When a stem gives way, the handles of a pair of hedge shears fly together. A pad on each shank meets its partner and ends the stroke without a jolt. Design that pad. Distances run from the plane where the two pads meet.

- The shank is 3.5 mm hardened steel sheet. Its straight edge lies 6.5 mm behind the meeting plane.
- In that edge is a round notch, radius 5 mm and 3 mm deep.
- A 4.5 mm hole goes through the sheet 16 mm behind the plane, in line with the notch.
- The pads meet up to 5 degrees out of parallel.
- Load: repeated blows, and up to 810 N held.
- It must not slide along the edge, swivel or drop off, and goes on by hand without loose fasteners.
- Rain, sap, sunlight.
- 100,000 a year, two per tool.

The pad has to give under a blow, recover, and still grip steel, so it is moulded in polyurethane of 95 Shore A.

The striking pad is 12 mm square with rounded corners, about 133 mm². Held at 810 N, it sees 6 MPa on average. With the 18 mm head and the root of the legs behind it, there is 6.5 mm of elastomer in front of the steel edge, which also takes up the angle between the faces.

Two legs straddle the sheet to 21 mm behind the meeting plane. Their slot is 3.2 mm wide, so it pinches the 3.5 mm steel, and it opens at the mouth to start easily. A round key fills the notch and stops sliding; the slot's floor, against the straight edge, stops swivelling. From each leg a barb, 4.4 mm across and 1.2 mm high, snaps into the hole. The barbs are ramped on the entry side and steep on the side that holds.

The mould parts through the key and the barbs, so it can release both.

The part in CadQuery (millimetres):

```python
"""Bumper. A head with a striking pad, and two legs that straddle the shank."""

import math

import cadquery as cq

SHEET = 3.5
LUG_X = 6.5  # the inner edge that carries the bumper
KEY_R = 5
KEY_DEPTH = 3
KEY_X = LUG_X + KEY_DEPTH - KEY_R
PLAY = 0.15
LEAD_L, LEAD = 3, 1  # lead-ins: length and depth
DRAFT = 1
BUMPER_L = 21
HEAD_W, HEAD_R, HEAD_L, HEAD_EDGE = 18, 6.5, 4.5, 1.2
PAD_W, PAD_T = 12, 0.4
BODY_W, BODY_R, NOSE_R = 16, 5.5, 4.5
BARB_X, BARB_D, BARB_H, PINCH, SLOT_R = 16, 4.4, 1.2, 0.3, 0.5


def rounded_square(w, r):
    return cq.Sketch().rect(w, w).vertices().fillet(r)


def barb(d, h):
    """A round barb on the XY plane: h high at -x, where it holds, and ramped down to nothing at +x."""
    x = (d + PLAY) / 2
    ramp = (
        cq.Workplane("XZ")
        .polyline([(-x, -h), (x, -h), (x, 0), (-x, h)])
        .close()
        .extrude(d, both=True)
    )
    return cq.Workplane("XY").cylinder(2 * h, d / 2).intersect(ramp)


def bumper_room():
    """A slot that pinches the shank, with a key for its notch and a barb from each side for its hole."""
    half = (SHEET - PINCH) / 2
    wall = [(LUG_X, half), (BUMPER_L - LEAD_L / 2, half), (BUMPER_L + LEAD_L / 2, half + LEAD)]
    slot = (
        cq.Workplane("XZ", origin=(0, HEAD_W / 2, 0))
        .polyline(wall + [(x, -z) for x, z in wall[::-1]])
        .close()
        .extrude(HEAD_W)
        .edges("|Y and <X")
        .fillet(SLOT_R)
    )
    key = cq.Workplane("XY", origin=(KEY_X, 0, 0)).cylinder(SHEET, KEY_R)
    stud = barb(BARB_D, BARB_H).translate((BARB_X, 0, -half))
    return slot.cut(key).cut(stud).cut(stud.rotate((0, 0, 0), (1, 0, 0), 180))


head = (
    cq.Workplane("YZ", origin=(PAD_T, 0, 0))
    .placeSketch(rounded_square(HEAD_W, HEAD_R))
    .extrude(HEAD_L - PAD_T)
    .faces("<X or >X")
    .edges()
    .fillet(HEAD_EDGE)
)
pad = (
    cq.Workplane("YZ")
    .placeSketch(rounded_square(PAD_W, HEAD_R - (HEAD_W - PAD_W) / 2))
    .extrude(PAD_T)
)

body_l = BUMPER_L - PAD_T
inset = body_l * math.tan(math.radians(DRAFT))
body = (
    cq.Workplane("YZ", origin=(PAD_T, 0, 0))
    .placeSketch(
        rounded_square(BODY_W, BODY_R),
        rounded_square(BODY_W - 2 * inset, BODY_R - inset).moved(cq.Location(cq.Vector(0, 0, body_l))),
    )
    .loft(ruled=True)
    .faces(">X")
    .edges()
    .fillet(NOSE_R)
)

result = head.union(pad).union(body).cut(bumper_room())
```
